A vertical spindle, 20 mm in diameter, works the earthing switch of a pole-top disconnector. Two identical plates, one above the other, must carry it from the frame's front rail.

Measure from the rail's rear face, which is 45 high and flat above the bend in its lowest 8. The spindle's axis is 50 behind it. The plates' undersides are 10.5 and 31 above the rail's underside.

At one end of travel the spindle pulls the lower plate from the rail with 4.9 kN; at the other it pushes sideways with 3.2 kN. A stop block along its left side, the first 40 from the rail, then pushes back with 2.3 kN at 17.

A link passes 24 to the right of the axis, and sweeps round behind it at a radius of 34. Keep clear of both.

The spindle makes quarter turns by hand, outdoors, in ice, greased at service. We need 3,000 plates a year.

A flat cantilever is enough here: 70 mm long, 35 mm wide and 4 mm thick, laser cut from S235 and welded to the rail by its end.

The sideways push sets the width. At the rail the lower plate carries 3.2 x 50 - 2.3 x 17 = 121 N m. Its section modulus is 4 x 35² / 6 = 817 mm³, which gives 148 MPa without counting the stop block's own stiffness.

The spindle turns straight in a 20.4 mm hole. The slow quarter turns don't need a bush, and the play lets zinc and grease in. Bearing pressure under the 4.9 kN pull is 4,900 / (20 x 4) = 61 MPa.

The plate runs 20 mm past the axis and leaves 7.3 mm of steel on each side of the hole. Its corners lie 27 mm from the axis, inside the link's sweep. The hole is kept free of paint.

The model, in CadQuery:

```python
"""Bracket plate. The origin lies on the spindle's axis, at the plate's underside; x points away from the rail, whose rear face is at x = -50."""

import cadquery as cq

RUN_PLAY = 0.4
CORNER_R = 1
POST_Y = 120  # from the middle of the frame forward to the spindle's axis
FRAME_T = 4
CROSS_L = 340
SPINDLE_D = 20
BRACKET_W = 35
BRACKET_NOSE = 20
start = POST_Y - CROSS_L / 2
end = BRACKET_NOSE
width = BRACKET_W
thickness = FRAME_T
holes = [(0, SPINDLE_D + RUN_PLAY)]

part = (
    cq.Workplane("XY")
    .box(end - start, width, thickness, centered=(False, True, False))
    .translate((start, 0, 0))
    .edges("|Z")
    .fillet(CORNER_R)
)
for x, d in holes:
    part = part.cut(cq.Workplane("XY").center(x, 0).circle(d / 2).extrude(thickness))

result = part
```
